On a roller conveyor, each of four legs is tied to the side rail that rests on it, and a shove along the conveyor can push each leg's top with 100 N, 530 mm above the floor. The outer faces of leg and rail are flush; measured from the middle of the leg's top edge, the 40 mm wide leg has M5 threads 45 and 90 mm down, and the rail has M5 threads 22 mm up, 24 mm to each side. The yearly quantity is 800.

The rail stands on the leg, so weight doesn't pass through this plate. Its job is to keep the corner square: 100 N at 530 mm make 53 N m.

The two lower screws, 45 mm apart, take that as 53 / 0.045 = 1.2 kN each. On 3 mm of S235 an M5 screw then bears with 1180 / (5 x 3) = 79 MPa. At the upper of these screws the plate is 63 mm wide, and bends with about 53 000 / (3 x 63² / 6) = 27 MPa.

The shape follows the screws. The plate is 40 mm wide at its lower end, as wide as the leg, and widens to 80 mm at the rail, where the two upper screws sit side by side. Corners are rounded to 4 mm. It is cut flat by laser with four 5.5 mm holes and zinc-plated. It is symmetrical, so one plate fits all four legs.

CAD program (OpenSCAD, mm):

```openscad
// Splice plate.

$fn = 96;

FRAME_T = 3;
SPLICE_SCREWS = [[0, -90], [0, -45], [-24, 22], [24, 22]];  // from the top of the leg
CLEAR_M5 = 5.5;
CORNER_R = 4;
eps = 0.01;

module drill(places, d, depth) {
    for (p = places)
        translate([p[0], p[1], -eps])
            cylinder(d = d, h = depth + 2 * eps);
}

// A polygon with its corners rounded to r.
module outline(points, r) {
    offset(r = r)
        offset(delta = -r)
            polygon(points);
}

difference() {
    linear_extrude(height = FRAME_T)
        outline([[-20, -105], [20, -105], [40, 0], [40, 38], [-40, 38], [-40, 0]], CORNER_R);
    drill(SPLICE_SCREWS, CLEAR_M5, FRAME_T);
}
```
